- A belt pulls a motor shaft sideways; this piece supports the shaft's outer end. Three per robot, 900 a year.
- Datum: shaft axis, z up from the web it stands on; the belt runs off toward +x.
- Web: M4 threads at x = -25, y = ±5.5.
- Shaft 8 across, ending at z = 26.5. Ball bearing 8 x 14 x 4, inner ring 9.9 outside.
- Pulley flanges: 22 across, top at z = 21.5.
- A carriage passes over at z = 28; guide blocks pass 12 from the axis in y.
- Load: up to 90 N toward +x at the bearing.
- The shaft's true place varies by a few tenths; the bearing must not be forced off it.

Height is the tight limit: pulley below, carriage above, 6.5 mm between them. A 5 mm arm from z = 22 to 27 leaves 0.5 mm under it and 1 mm over it. The bearing sits 4 mm deep in it, against a 1 mm lip. The lip's 11 mm hole clears the inner ring and the shaft's end.

The arm hangs on one post behind the pulley, from x = -31 to -13, 2 mm clear of the flanges. The width of 22 mm leaves 1 mm to the guide blocks and 4 mm of wall round the bearing.

The pull tips the bracket about the post's front edge: 90 x 24 / 12 = 180 N, shared by two M4 screws. Their heads sit in deep counterbores on a 10 mm foot. The 4.5 mm holes let the bracket centre itself on the shaft before it is tightened.

I mill it from 6061-T6 bar, with foot and bearing seat in one set-up, so the bearing stands square to the web.

CAD program (CadQuery, mm):

```python
"""Bearing bracket. Carries the end of the motor's shaft, so that two bearings share the belt's 130 N. It centres itself on the shaft, and is then screwed tight.
z = 0 lies 7 below the face of the web on which it stands."""

import cadquery as cq

CLEAR = {3: 3.4, 4: 4.5, 5: 5.5, 6: 6.6, 8: 9}
COUNTERBORE = {4: (7.5, 4.2), 5: (9.2, 5.2), 6: (11, 8)}  # across, deep
SEAT_PRESS, SEAT_LEAD = 0.01, 0.4  # a bearing's seat: under size, lead-in
WEB_T = 7
OUTER_BEARING, BRACKET_ARM = (14, 4), (29, 34)  # MR148: across, wide; z of the arm that holds it
BRACKET_W, BRACKET_POST, BRACKET_SCREW, BRACKET_SEAT, BRACKET_LIP = 22, (-31, -13), (-25, 5.5), 17, 11


def pair(x, y, about=0):
    """Two points, y to each side of about."""
    return [(x, about + y), (x, about - y)]


def bearing_bore(low, top, across, wide, lip):
    """A bearing's seat, open below with a lead-in, and the smaller hole above it."""
    seat = (across - SEAT_PRESS) / 2
    return (
        cq.Workplane("XZ")
        .polyline(
            [
                (0, low),
                (across / 2 + SEAT_LEAD, low),
                (seat, low + SEAT_LEAD + SEAT_PRESS / 2),
                (seat, low + wide),
                (lip / 2, low + wide),
                (lip / 2, top),
                (0, top),
            ]
        )
        .close()
        .revolve(360, (0, 0), (0, 1))
    )


(low, top), (across, wide), half = BRACKET_ARM, OUTER_BEARING, BRACKET_W / 2

under_arm = cq.Workplane("XY", origin=(BRACKET_POST[1], 0, WEB_T)).box(
    half - BRACKET_POST[1], BRACKET_W, low - WEB_T, centered=(False, True, False)
)

result = (
    cq.Workplane("XY", origin=(0, 0, WEB_T))
    .moveTo(0, -half)
    .threePointArc((half, 0), (0, half))
    .lineTo(BRACKET_POST[0], half)
    .lineTo(BRACKET_POST[0], -half)
    .close()
    .extrude(top - WEB_T)
    .edges("|Z and <X")
    .fillet(1.5)
    .cut(under_arm)
    .cut(bearing_bore(low, top, across, wide, BRACKET_LIP))
    .faces(">Z")
    .workplane(origin=(0, 0, top))
    .pushPoints(pair(*BRACKET_SCREW))
    .cboreHole(CLEAR[4], COUNTERBORE[4][0], top - BRACKET_SEAT)
)
```
